In a wrist trainer's drive, a worm wheel must slip on its shaft at 6 N m, 6.8 at most. This part carries the slip clutch.
- Shaft: 15 mm, with a 5 x 5 x 16 key. The part fills the 33 mm between a shaft collar and the inner ring of a 6002 bearing, which is 20.4 mm across; the outer ring must not be touched.
- Stack, from the bearing's side: lining 44 x 26 x 1.5, wheel (bore 26 H7, 10 wide), second lining, 3 mm pressure plate, disc spring 50 x 25.4 set to 1.9 high, tab washer 1.25, lock nut KM5 (M25 x 1.5, 7 high).
- The spring presses with 1,430 N.
- Plate and washer have inward tabs for a 5 mm groove, floor 10.5 mm from the axis. A slipping wheel must not turn the nut.
- Yearly need: 100.

The stack is 26.15 mm long and has to be clamped against something, so the hub has a 44 mm flange, 4 mm thick, that backs the first lining fully. It is turned from 303 bar, which cuts cleanly and doesn't rust beside the linings.

The wheel's seat is 25.96 mm, 0.04 under its bore, so the wheel turns freely but stays centred for the worm. In front of it the hub drops to M25 x 1.5 for the nut. Behind the flange a 19 mm nose meets only the bearing's inner ring.

One 5 mm groove runs through the thread and into the seat, and takes the tabs of both plate and washer. It lies opposite the keyway, because the keyway's corners already leave only about 1.5 mm under the thread's root. On the key, 6.8 N m is 907 N over 11 x 2 mm, or 41 MPa.

CAD program (CadQuery, mm):

```python
"""Clutch hub. Keyed to the shaft. Its groove takes the tabs of pressure plate and washer, so that a slipping wheel can't turn the nut.

z = 0 is the nut's end, against the shaft's collar, and z runs towards the bearing. The names in _Y are places along the shaft from the housing's front face; the hub begins at CLUTCH_Y."""

import cadquery as cq

SLIP = 0.04
KEYED_PLAY = 0.03
LEAD_IN = 0.5
WORM_Y = 42
WHEEL_W = 10
WHEEL_BORE = 26
LINING_D, LINING_T, PRESSURE_PLATE_T, CLUTCH_FLANGE_T = 44, 1.5, 3, 4  # the slip clutch
CLUTCH_THREAD = 25
TAB_W = 5
TAB_R = 10.5
REAR_BEARING_Y = 55
CLUTCH_Y = 22
SHAFT_D = 15
COLLAR_D = 20
KEY_W = 5
KEYWAY_TO = 9.8
KEYED_BORE = SHAFT_D + KEYED_PLAY


def half_section(*steps):
    """The half section of a round piece about z, from (diameter, z) pairs."""
    return cq.Workplane("XZ").polyline([(d / 2, z) for d, z in steps]).close()


WHEEL_Y = WORM_Y - WHEEL_W / 2
LINING_Y = (WHEEL_Y + WHEEL_W, WHEEL_Y - LINING_T)
PRESSURE_PLATE_Y = LINING_Y[1] - PRESSURE_PLATE_T
CLUTCH_L, CLUTCH_SEAT = REAR_BEARING_Y - CLUTCH_Y, PRESSURE_PLATE_Y - CLUTCH_Y + LEAD_IN  # the hub's length, and where its seat begins
TAB_GROOVE_L = CLUTCH_SEAT + PRESSURE_PLATE_T


def clutch_profile():
    seat, flange = WHEEL_BORE - SLIP, LINING_Y[0] + LINING_T - CLUTCH_Y
    return [(CLUTCH_THREAD - 2, 0), (CLUTCH_THREAD, 1), (CLUTCH_THREAD, CLUTCH_SEAT - LEAD_IN), (seat, CLUTCH_SEAT), (seat, flange), (LINING_D, flange),
            (LINING_D, flange + CLUTCH_FLANGE_T), (COLLAR_D - 1, flange + CLUTCH_FLANGE_T), (COLLAR_D - 1, CLUTCH_L)]


bore = [(KEYED_BORE, CLUTCH_L), (KEYED_BORE, LEAD_IN), (KEYED_BORE + 2 * LEAD_IN, 0)]
keyway = cq.Workplane("XY").box(KEYWAY_TO, KEY_W + KEYED_PLAY, CLUTCH_L, centered=(False, True, False))
tab_groove = (
    cq.Workplane("YZ", origin=(-TAB_R, 0, 0))
    .center(0, (TAB_GROOVE_L - 1) / 2)
    .slot2D(TAB_GROOVE_L + 1 + TAB_W, TAB_W, 90)
    .extrude(-TAB_W)
)

hub = (
    half_section(*clutch_profile(), *bore)
    .revolve(360, (0, 0, 0), (0, 1, 0))
    .cut(keyway)
    .cut(tab_groove)
)

result = hub
```
